- Job: one of two recovery points at the rear of a 720 kg tracked firefighting robot, used to drag it out when it is stuck.
- Datum: the outer face of the hull's rear wall, which is flat, upright and 8 mm thick, in weldable mild steel. The eye stands square on it.
- Shackle: 22 mm pin, 32 mm between its jaws. Its ears are 46 mm across and must swing clear of the wall.
- Load: 2.3 kN on each eye, straight back from the wall.
- Environment: mud, water and knocks; hands reach it when hooking on.
- Needed: 120 a year.

A flat eye standing edge-on to the wall takes the pull in its own plane, so it needs no folds. It is laser-cut from 20 mm S235, which welds to the hull without special care, and tumbled because hands touch it.

The 20 mm plate leaves 6 mm a side in the shackle's jaws. The 30 mm hole lets the 22 mm pin enter at an angle. Its centre is 45 mm from the wall, so the 23 mm radius of the shackle's ears clears by 18 mm even with the pin at the hole's near side.

Strength does not set the size. Across the hole, (78.75 − 30) × 20 = 975 mm² carries 2.3 kN at 2.4 MPa. The outline widens from 79 mm at the hole to 90 mm at the wall, which gives a long weld on both sides and spreads the pull over the thin wall. Radii of 30 mm take the corners off the free end.

The model, in CadQuery:

```python
"""Tow eye."""

import cadquery as cq

TOW_T = 20

eye = (
    cq.Workplane("XY")
    .polyline([(0, -45), (80, -35), (80, 35), (0, 45)])
    .close()
    .extrude(TOW_T)
    .edges("|Z and >X")
    .fillet(30)
    .faces(">Z")
    .workplane(origin=(45, 0, TOW_T))
    .hole(30)
)

result = eye
```
